A hoist's drive rocks slightly in a large ball bearing, so that its reaction can be weighed. This part keeps the bearing's outer ring in its seat. Positions are from the bearing's axis.

- The bearing is 120 x 150 x 16 mm and lies flush in a cast frame's face. Its outer ring is 140.4 mm inside.
- The frame has four M4 threads on an 84 mm radius, at 40, 140, 220 and 320 degrees.
- A collar of 128 mm diameter turns inside the part. An arm, 20 mm wide, points to 270 degrees and passes 6 mm above the face.
- Other screw heads and an earth terminal stand on the face from 87 mm radius outward, at about 172, 198 and 342 degrees. A limit switch's nut at 305 degrees begins at 80 mm.
- The rope's sideways push on the bearing is below 50 N.
- Dry, under a cover; 80 a year.

With under 50 N to hold, this is a thin washer with screws, and the work lies in missing its neighbours. I cut it from 2 mm S235 by laser and have it zinc plated, as it is not painted.

The opening is 144 mm. It covers 3 mm of the outer ring all round but stays clear of the bearing's moving parts and, by 8 mm, of the turning collar.

A full disc round the screws would need a radius of 91 mm and would hit the nut that begins at 80 and the heads that begin at 87. So the rim stops at 79 mm, and four round ears of 7 mm radius reach out to the screws, where the face is free.

At 2 mm thick it leaves 4 mm under the arm. The M4 heads stand up to 6 mm, but they lie 50 degrees to each side of the arm and never meet it.

The model, in CadQuery:

```python
"""Rocking ring."""

import math
import cadquery as cq

ROCK_BEARING = (120, 150, 16)
RING_SCREWS = [(84 * math.cos(math.radians(a)), 84 * math.sin(math.radians(a))) for a in (40, 140, 220, 320)]
CLEAR = {3: 3.4, 4: 4.5, 5: 5.5, 6: 6.6, 8: 9, 10: 11, 12: 13.5, 16: 17.5, 20: 22}

CASTING_LIP = ROCK_BEARING[1] - 8


def make_rocking_ring():
    ears = cq.Workplane("XY").pushPoints(RING_SCREWS).circle(7).extrude(2)
    screw_holes = cq.Workplane("XY").pushPoints(RING_SCREWS).circle(CLEAR[4] / 2).extrude(2)
    return (
        cq.Workplane("XY")
        .circle(79)
        .circle((CASTING_LIP + 2) / 2)
        .extrude(2)
        .union(ears)
        .cut(screw_holes)
    )


result = make_rocking_ring()
```
